We need the ledge that carries one side of a driverless truck's drive unit. Two per truck, one left and one right: 720 a year.

Measure x outward from the truck's centre plane and y back from its front datum. The side wall's inner face is at x = 394 and the bulkhead's front face at y = 404; both are 6 mm plates of S235 and can be welded. The drive plate, 20 mm thick, lies on top and reaches out to x = 220 and back to y = 402. It is held by three M12 x 35 bolts from above at x = 198, y = 190, 285 and 380. The drive unit needs everything inside x = 170 free. A hydraulic hose or cables pass upright at x = 345, y = 244, in a snap bush for a 26 mm hole.

The wheel pushes each side up with at most 3.3 kN. Braking adds 2.6 kN up at one end bolt and down at the other. With the wheel steered to 90 degrees, it instead adds 2.5 kN up on one side of the truck and down on the other. Dry indoor use.

The bolts come from above, so the shelf itself takes the threads and needs no nuts below. A 35 mm bolt through a 20 mm plate leaves 15 mm, so I make the shelf 15 mm thick and tap it right through: 1.25 diameters of thread.

It is one flat piece of S235, laser cut, tapped and welded along the side wall and the bulkhead. The drive plate ends 2 mm from the bulkhead and would ride on a bead there, so from x = 175 to 225 the bulkhead weld goes on the underside only. It spans x = 175 to 394 and y = 165 to 404, which leaves 23 mm from the bolt line to the free edge.

If the side weld worked alone, 3.3 + 2.5 = 5.8 kN at 196 mm would give 1137 N m. Over a section 239 x 15 that is 127 MPa, which the shelf bears. The 6 mm side wall does not: even if the parts above and below the shelf shared the moment equally, it would bend to 396 MPa, past its yield of 235 MPa. So the bulkhead weld is needed too. It loads the bulkhead in its own plane, where that is stiff. The twist from braking, 2.6 kN x 190 mm = 494 N m, lies in the plane of the side wall, so the side weld takes that.

All holes go straight through and both faces are alike. The same piece turned over therefore serves the other side. The free inner corner is rounded to 10 mm.

CAD program (OpenSCAD, mm):

```openscad
// Drive shelf.

$fn = 96;

HALF = 400;
WALL = 6;
INSIDE = HALF - WALL;
BULKHEAD_Y = 404;
SHELF_T = 15;
SHELF_X = 175;
SHELF_Y = 165;
SHELF_R = 10;
HOSE_X = 345;
HOSE_Y = 244;
HOSE_WAY = 26;
DRIVE_Y = 245;
DRIVE_SCREWS = [for (y = [-55, 40, 135]) [198, y]];
DRIVE_HOLE = 12;

// A rectangle between its edges.
module span(left, right, low, high) {
    translate([left, low])
        square([right - left, high - low]);
}

module holes(places, diameter) {
    for (place = places)
        translate(place)
            circle(d = diameter);
}

module plan() {
    difference() {
        // The corner nearest the origin is rounded.
        hull() {
            translate([SHELF_X + SHELF_R, SHELF_Y + SHELF_R])
                circle(r = SHELF_R);
            span(SHELF_X + SHELF_R, INSIDE, SHELF_Y, BULKHEAD_Y);
            span(SHELF_X, INSIDE, SHELF_Y + SHELF_R, BULKHEAD_Y);
        }
        translate([0, DRIVE_Y])
            holes(DRIVE_SCREWS, DRIVE_HOLE);
        holes([[HOSE_X, HOSE_Y]], HOSE_WAY);
    }
}

linear_extrude(height = SHELF_T, center = true)
    plan();
```
